At the tail of a quadcopter this part holds two antennas and should bend in a crash instead of breaking. It sits on two round posts, 5.5 mm across and 24 mm apart, between decks 22 mm apart, both of which end 4.5 mm behind the posts; behind their edges it carries a threaded jack of 6.35 mm with an 8 mm hexagon, leaning 33 degrees aft so that an 11 g antenna passes behind the battery. Further aft, clear of the jack, it holds a crosswise receiver antenna, 4 mm thick near the middle with a feed body 6.5 mm thick and 10.6 mm long, which must come off it without tools and must not slide sideways; it flies outdoors, and 400 are needed a year.

TPU bends and recovers, and its stretch can do the fastening. I mould it, open at the foot, so that one core forms the channel, the sleeves' bores and the clips.

Two sleeves with 5.4 mm bores grip the 5.5 mm posts. They are 22.2 mm tall, so the upper deck squeezes them by 0.2 mm and stops any rattle.

A sloping shelf, 3 mm thick, carries the jack in a 6.5 mm hole 10.5 mm behind the posts, which keeps its nut clear of the deck. Two side walls, 3.5 mm thick at the foot, support the shelf and leave a channel for the cables.

The walls end in clips with a 3.7 mm bore and a 2.8 mm mouth, 29.5 mm behind the posts. The 4 mm antenna snaps in from below. Its feed body lies between the walls, 11.2 mm apart at the foot, which stop it sliding. The clip's outer faces slope by 4 degrees and the side walls by about 1, for release.

CAD program (FreeCAD, mm):

```python
"""Tail holder. y runs aft, with the posts at y = 89; z runs up from the lower deck's top face.
JACK_Z and DIPOLE_Z are heights over the ground the craft stands on; DECK_Z is taken off them."""

import math
import FreeCAD as App
import Part
from FreeCAD import Vector

HEAD_H = 1.65  # ISO 7380 M3 head: the craft stands on these
BOTTOM_T = 2.5
ARM_T = 6
MIDDLE_T = 2
SHORT_POST = 22
POST_D = 5.5
BOTTOM_Z = HEAD_H
ARM_Z = BOTTOM_Z + BOTTOM_T
MIDDLE_Z = ARM_Z + ARM_T
DECK_Z = MIDDLE_Z + MIDDLE_T
DRAFT = 1  # degrees, on moulded pieces
TAIL_POST = (12, 89)
SQUEEZE, GRIP = 0.2, 0.1  # of TPU under the upper deck, and round a post
SLEEVE_BORE, SLEEVE_D, HOLDER_H = POST_D - GRIP, 9.4, SHORT_POST + SQUEEZE
JACK_Y, JACK_Z, JACK_LEAN, SHELF_T, SHELF_REACH = 99.5, 31, 33, 3, 6.5
SMA_HOLE = 6.5
DIPOLE_Y = 118.5
DIPOLE_Z = 16.4
CHANNEL_W, WALL_W, SHUT_OFF = 11.2, 3.5, 4  # between the walls at their foot; slope of the holder's ends in degrees
CLIP_SPAN, CLIP_D, CLIP_BORE, CLIP_MOUTH, CLIP_LEAD_IN = 36, 8.4, 3.7, 2.8, 4.2


def both(*places):
    """Each place on the left side, and its twin on the right."""
    return [(side * x, y) for x, y in places for side in (1, -1)]


def tan(degrees):
    return math.tan(math.radians(degrees))


def side_view(*points):
    """A face in the YZ plane with these corners, given as y and z."""
    corners = [Vector(0, y, z) for y, z in points]
    return Part.Face(Part.makePolygon(corners + corners[:1]))


def extrude_both(face, reach):
    """The face extruded by the vector reach, and as far the other way."""
    return face.translated(reach * -1).extrude(reach * 2)


def arch(centre, d, front, back):
    """A round crown whose sides run down to the ground, leaning by so many degrees."""
    y, z = centre
    r = d / 2
    a, b = math.radians(front), math.radians(back)
    rear = Vector(0, y + r * math.cos(b), z + r * math.sin(b))
    fore = Vector(0, y - r * math.cos(a), z + r * math.sin(a))
    crown = Part.Arc(rear, Vector(0, y, z + r), fore).toShape()
    sides = Part.makePolygon([fore, Vector(0, fore.y - fore.z * tan(front), 0), Vector(0, rear.y + rear.z * tan(back), 0), rear])
    return Part.Face(Part.Wire([crown] + sides.Edges))


def drafted(x, width, level, draft, height=30):
    """A front view, centred on x, that has this width at that level and narrows upward."""
    low, high = [width / 2 - (z - level) * tan(draft) for z in (0, height)]
    corners = [Vector(x - low, 0, 0), Vector(x + low, 0, 0), Vector(x + high, 0, height), Vector(x - high, 0, height)]
    return Part.Face(Part.makePolygon(corners + corners[:1]))


def jack_plane(floor=0.0):
    """The top of the tail holder's shelf; its z is the antenna's axis."""
    return App.Placement(Vector(0, JACK_Y, JACK_Z - floor), App.Rotation(Vector(1, 0, 0), -JACK_LEAN))


def on_shelf(aft, up=0.0):
    """y and z in the tail holder of a place on its shelf."""
    spot = jack_plane(DECK_Z).multVec(Vector(0, aft, up))
    return spot.y, spot.z


def shelf_meets(z, up=0.0):
    """Where the shelf, or a plane so far above it, comes to the height z."""
    y0, z0 = on_shelf(0, up)
    return y0 - (z - z0) / tan(JACK_LEAN), z


def holder_side():
    """The tail holder's side view: roof, shelf, and the slope down to the clip."""
    clip, front = (DIPOLE_Y, DIPOLE_Z - DECK_Z), TAIL_POST[1]
    return side_view((front - SHORT_POST * tan(SHUT_OFF), 0), (DIPOLE_Y, 0), clip, on_shelf(SHELF_REACH), shelf_meets(SHORT_POST), (front, SHORT_POST))


def clip_room():
    """The dipole is pressed up into the clip from below."""
    y, z = DIPOLE_Y, DIPOLE_Z - DECK_Z
    r = CLIP_BORE / 2
    neck = z - math.sqrt(r**2 - (CLIP_MOUTH / 2) ** 2)  # where the mouth opens into the bore
    mouth = [(CLIP_LEAD_IN / 2, 0), (CLIP_MOUTH / 2, z / 2), (CLIP_MOUTH / 2, neck)]
    points = [Vector(0, y - a, b) for a, b in mouth[::-1]] + [Vector(0, y + a, b) for a, b in mouth]
    bore = Part.Arc(points[-1], Vector(0, y, z + r), points[0]).toShape()
    return Part.Face(Part.Wire([bore] + Part.makePolygon(points).Edges))


roof, far = SHORT_POST - SHELF_T, 2 * DIPOLE_Y
across, along = Vector(CLIP_SPAN, 0, 0), Vector(0, far, 0)

# between the walls, under roof and shelf
channel = extrude_both(
    side_view((0, 0), (far, 0), (far, roof), on_shelf(SHELF_REACH, SHELF_T), on_shelf(SHELF_REACH, -SHELF_T), shelf_meets(roof, -SHELF_T), (0, roof)),
    Vector(CHANNEL_W, 0, 0),
)
channel = channel.common(extrude_both(drafted(0, CHANNEL_W, 0, DRAFT), along))

clip = extrude_both(arch((DIPOLE_Y, DIPOLE_Z - DECK_Z), CLIP_D, SHUT_OFF, SHUT_OFF), across)
clip = clip.common(extrude_both(drafted(0, CLIP_SPAN, 0, SHUT_OFF), along))

holder = extrude_both(holder_side(), across)
holder = holder.common(extrude_both(drafted(0, CHANNEL_W + 2 * WALL_W, 0, DRAFT), along))
holder = holder.fuse(clip).removeSplitter()
for x, y in both(TAIL_POST):
    sleeve = Part.makeCone(SLEEVE_D / 2 + HOLDER_H / 2 * tan(DRAFT), SLEEVE_D / 2 - HOLDER_H / 2 * tan(DRAFT), HOLDER_H, Vector(x, y, 0))
    holder = holder.fuse(sleeve).removeSplitter()
    holder = holder.cut(Part.makeCylinder(SLEEVE_BORE / 2, HOLDER_H + 2, Vector(x, y, -1)))
holder = holder.cut(channel)
holder = holder.cut(extrude_both(clip_room(), across))
sma_hole = Part.makeCylinder(SMA_HOLE / 2, 2 * SHORT_POST, Vector(0, 0, -SHORT_POST))
holder = holder.cut(sma_hole.transformed(jack_plane(DECK_Z).toMatrix()))

result = holder.removeSplitter()
Part.show(result)
```
